The lid of a small robot's hull, which also carries its arm and antennas. It works in rain and sand. Datum: centre of the hull's top, x sideways, y aft, mm.

- The hull's rim measures 190 × 456 outside and 174 × 436 inside. A rubber gasket lies on it, 1.5 thick, to be squeezed to 1.2.
- M4 threads in the rim: x ±91 at y ±31.5, ±94.5, ±157.5, ±220.5; x ±24 at y ±223.
- Two accessory rails along x ±76.3, each with M4 screws at y ±30, ±90, ±150. The arm clamps to them and can pull one upward with 800 N.
- Antenna feet with M12 × 1 male threads at (±80, 186).
- Panel units: 12 mm switch (0, 172), 16 mm stop button (38, 150), 16 mm socket (−8, 128).
- Thirty a year.

A flat plate does all of this, so I have it laser-cut from 6061 and then drilled and tapped.

The thickness comes from the threads. The rails have to be screwed on from above, and nuts underneath would be out of reach once the hull is closed. At 6 mm an M4 thread has eight turns, and the 800 N pull spreads over several screws. The antenna feet screw straight into the same plate. These threads go right through it inside the gasket, and a bare thread lets rain creep into the hull. So the twelve rail screws and both antenna feet go in with a locking thread sealant of medium strength. It fills the threads, keeps them from shaking loose and still lets go to hand tools; whoever takes one out cleans its thread and seals it afresh.

The outline follows the hull's rim, 190 × 456 with 2 mm corners, so the gasket is covered to its edge. The twenty rim holes are plain clearance holes on the middle of the rim. At 63 mm apart along the sides, the 6 mm plate presses the gasket between them too. It weighs 19 × 45.6 × 0.6 cm × 2.7 = 1.4 kg.

The part in FreeCAD (millimetres):

```python
"""Deck. z = 0 is its upper face, 7.2 above the hull's rim."""

import math
import FreeCAD as App
import Part
from FreeCAD import Vector

SIDE_IN, SIDE_OUT = 87, 95
PLATE = 6
LIP_Y = 218
DECK_Y = 228
STOP_AT, SWITCH_AT, SOCKET_AT = (38, 150), (0, 172), (-8, 128)
STOP_D = 16
PANEL_THREAD = 12
ANTENNA_AT = (80, 186)
CLEARANCE = {2: 2.4, 2.5: 2.9, 2.9: 3.4, 3: 3.4, 4: 4.5, 5: 5.5, 6: 6.6, 8: 9}
LEG_CORNER = (60, 74)
LEG_REACH = 23
RAIL_X = LEG_CORNER[0] + LEG_REACH / math.sqrt(2)

RAILS = [-RAIL_X, RAIL_X]
ANTENNAS = [(side * ANTENNA_AT[0], ANTENNA_AT[1]) for side in (1, -1)]

RIM = [(x * (SIDE_IN + SIDE_OUT) / 2, y) for x in (-1, 1) for y in (63 * (k - 3.5) for k in range(8))]
LIPS = [(x, y * (LIP_Y + DECK_Y) / 2) for y in (-1, 1) for x in (-24, 24)]
RAIL_SCREWS = [(x, y) for x in RAILS for y in range(-150, 151, 60)]


def bore(diameter, z0, z1, *places):
    return [Part.makeCylinder(diameter / 2, z1 - z0, Vector(x, y, z0)) for x, y in places]


plate = Part.makeBox(2 * SIDE_OUT, 2 * DECK_Y, PLATE, Vector(-SIDE_OUT, -DECK_Y, -PLATE))
corners = [e for e in plate.Edges if e.BoundBox.ZLength > PLATE / 2]
plate = plate.makeFillet(2, corners)

holes = bore(CLEARANCE[4], -PLATE, 0, *RIM, *LIPS)
holes += bore(4, -PLATE, 0, *RAIL_SCREWS)  # open below, like the antennas' threads: both are closed with thread sealant
holes += bore(PANEL_THREAD, -PLATE, 0, *ANTENNAS, SWITCH_AT)
holes += bore(STOP_D, -PLATE, 0, STOP_AT, SOCKET_AT)

result = plate.cut(holes)
Part.show(result)
```
